An assistive arm stands on a wheelchair bracket by this foot. The bracket's face is height 0.

Requirements:
- Bracket: four M6 bolts from below on a 60 mm circle, at 45° to X, and a 25 mm centring boss.
- Base tube: 75.6 mm outside, its lower end at height 5, with a 70.6 mm bore up to 16.5. It has M3 countersunk holes at height 10.5, at ±22.5°, ±67.5° and ±112.5° from +X. Up to height 92 it is cut off at x = −26.7.
- An 82 mm cover also ends at height 5. Its flat side has its inner face at x = −27.
- A 32 × 60 mm circuit board lies at height 16 on two M2 screws at x = 0, y = ±26.5.
- Peak moment 37 N m, tilting or twisting.
- Outdoor use; 60 pieces a year.

Everything here is concentric except one flat, so I turn the foot from 6061-T6 bar and mill the rest.

An 82 mm flange, 5 mm thick, carries tube and cover. Above it a spigot of 70.57 mm centres the tube. The M6 threads run through the full 16 mm height, which gives the bolts ample grip in aluminium. Tilting by 37 N m across a diagonal pulls 37 N m / 60 mm, about 620 N, on one bolt, little for an M6.

A 25 mm bore through the flange fits the bracket's boss. Above the flange the bore opens to 46 mm, which saves mass and still leaves metal round the M6 threads.

The tube's screws enter six blind radial M3 threads; a twist of 37 N m loads each with about 175 N. The spigot is cut off at x = −26.7 to clear the cover's flat, while the flange stays round. The board's two M2 threads are blind.

The part in build123d (millimetres):

```python
"""Base foot."""

import math
from types import SimpleNamespace
from build123d import *

LARGE_LINK = 82
SHELL_WALL = 3
FIT = 0.03
EDGE = 0.3  # lead-in on every turned edge
FOOT = 5
FOOT_TOP = 16
FOOT_BORE = 46
BASE_SEAT = 70.6
FOOT_ROW = 10.5
FOOT_ANGLES = (22.5, 67.5, 112.5, -22.5, -67.5, -112.5)
INLET_BOARD_HOLES = [(0, 26.5), (0, -26.5)]
FOOT_CIRCLE, FOOT_PILOT = 60, 25  # four M6 and a centring recess for the chair bracket
BASE_FLAT = 30
BASE_CUT = BASE_FLAT - SHELL_WALL - 0.3
PITCH = {1.6: 0.35, 2: 0.4, 2.5: 0.45, 3: 0.5, 4: 0.7, 6: 1}


def broken(profile, size=EDGE):
    """A counter-clockwise (r, z) profile with its outside corners chamfered."""
    points = []
    for a, b, c in zip(profile[-1:] + profile[:-1], profile, profile[1:] + profile[:1]):
        before, after = math.dist(a, b), math.dist(b, c)
        if b[0] and (b[0] - a[0]) * (c[1] - b[1]) - (b[1] - a[1]) * (c[0] - b[0]) > 0.9 * before * after:
            cut = min(size, round(before * 0.35, 2), round(after * 0.35, 2))
            points += [(b[0] + (p[0] - b[0]) * cut / length, b[1] + (p[1] - b[1]) * cut / length) for p, length in ((a, before), (c, after))]
        else:
            points.append(b)
    return points


def stepped(outside_steps, bore_steps=()):
    """The profile of a round piece from its steps (diameter, z from, z to), listed upward."""
    up = [(d / 2, z) for d, *ends in outside_steps for z in ends]
    down = [(d / 2, z) for d, *ends in bore_steps or [(0, up[0][1], up[-1][1])] for z in ends]
    return broken(up + down[::-1])


def section(profile):
    with BuildSketch(Plane.XZ) as sketch:
        Polygon(*profile, align=None)
    return sketch.sketch


def round_about(d, z, angles):
    return [Rot(0, 0, angle) * Pos(d / 2, 0, z) for angle in angles]


def spaced(count, first=0):
    return [first + 360 * k / count for k in range(count)]


def radial(d, z, angles):
    return [place * Rot(0, 90, 0) for place in round_about(d, z, angles)]


def tapped(places, size, thread, blind=False):
    depth = thread + 1.5 * PITCH[size] + 0.05 if blind else thread
    return [SimpleNamespace(place=place, d=size - PITCH[size], depth=depth, sink=0, blind=blind, ream=False, tap=size, thread=thread) for place in places]


def drill(holes):
    cutters = []
    for hole in holes:
        r = hole.d / 2
        mouth = [(hole.sink / 2, 0.5), (hole.sink / 2, 0), (r, r - hole.sink / 2)] if hole.sink else [(hole.tap / 2 or r, 0.5)]
        thread = [(hole.tap / 2, -hole.thread)] + [(r, -hole.thread)] * hole.blind if hole.tap else []
        end = [(r, -hole.depth), (0, -hole.depth - 0.6 * r)] if hole.blind else [(r, -hole.depth)] * (not hole.tap) + [(0, -hole.depth)]
        outline_of = Face(Wire.make_polygon([(x, 0, z) for x, z in [(0, 0.5), *mouth, *thread, *end]]))
        cutters.append(Solid.revolve(outline_of, 360, Axis.Z).moved(hole.place))
    if cutters:
        add(cutters, mode=Mode.SUBTRACT)


def inlet_side(top):
    with Locations((-BASE_CUT, 0, FOOT)):
        Box(LARGE_LINK, LARGE_LINK, top - FOOT, align=(Align.MAX, Align.CENTER, Align.MIN), mode=Mode.SUBTRACT)


def foot_profile():
    return stepped([(LARGE_LINK, 0, FOOT), (BASE_SEAT - FIT, FOOT, FOOT_TOP)], [(FOOT_PILOT, 0, FOOT), (FOOT_BORE, FOOT, FOOT_TOP)])


def foot_holes():
    return (tapped(round_about(FOOT_CIRCLE, FOOT_TOP, spaced(4, 45)), 6, FOOT_TOP) + tapped([Pos(x, y, FOOT_TOP) for x, y in INLET_BOARD_HOLES], 2, 5.8, blind=True)
            + tapped(radial(BASE_SEAT, FOOT_ROW, FOOT_ANGLES), 3, 6.6, blind=True))


with BuildPart() as foot:
    revolve(section(foot_profile()), Axis.Z)
    drill(foot_holes())
    inlet_side(FOOT_TOP)

result = foot.part
```
